- Seals the cable window between a motor's terminal box and the casting it stands on, to IP67.
- Window: 28 x 21 mm with 4 mm corner radii, the same in both parts.
- Box: a step round the window, 3.5 mm wide and 1.2 mm deep, open toward the window. At the two corners farther from the motor's front flange, blind core holes 4.6 mm across break into the step's outer wall by up to 0.8 mm.
- Casting: a flat milled pad.
- The box's feet meet the pad metal to metal, so the fitted height is exactly the step's depth.
- Surroundings: oil mist and water outside, up to about 90 °C.
- Three phase leads and an earth lead pass through the window.
- 20,000 a year.

The metal feet fix the gap at 1.2 mm, so thickness alone sets the squeeze. Sheet of 1.5 mm is pressed by 0.3 mm, or 20 %. FKM stands the oil and the heat.

The ring is 3 mm wide and lies 0.25 mm clear of the step's outer wall and of the window's edge. Rubber keeps its volume: pressed to 1.2 mm, the section wants to be 3 × 1.5/1.2 = 3.75 mm wide. That is 0.25 mm more than the step, and the rubber can bulge that far into the window, because the step is open there. The leads still have room. At the two core holes the ring overhangs by 0.5 mm, so 2.5 mm of its width is pressed there; the holes are blind, and the seal stays closed all round.

The outline follows the window, 28.5 x 21.5 mm inside and 34.5 x 27.5 mm outside. A flat ring like this is cut from sheet with a steel-rule die and needs no mould.

The model, in build123d:

```python
"""Box gasket, flat on z = 0, with y toward the motor's front flange.

The origin lies under the middle of the box's power receptacle, so the ring's middle is at y = -8. BOX_AT and WINDOW_AT are measured back from the flange's face."""

from build123d import *

WINDOW_W, WINDOW_L, WINDOW_R, WINDOW_AT = 28, 21, 4, 128  # way of the leads
BOX_AT = 120
BOX_SEAL_W = 3
BOX_SEAL_T = 1.5
BOX_RECESS_W = 3.5


def window_section(grow=0):
    with BuildSketch() as s:
        with Locations((0, BOX_AT - WINDOW_AT)):
            RectangleRounded(WINDOW_W + 2 * grow, WINDOW_L + 2 * grow, WINDOW_R + grow)
    return s.sketch


inner = (BOX_RECESS_W - BOX_SEAL_W) / 2
with BuildPart() as p:
    with BuildSketch():
        add(window_section(inner + BOX_SEAL_W))
        add(window_section(inner), mode=Mode.SUBTRACT)
    extrude(amount=BOX_SEAL_T)

result = p.part
```
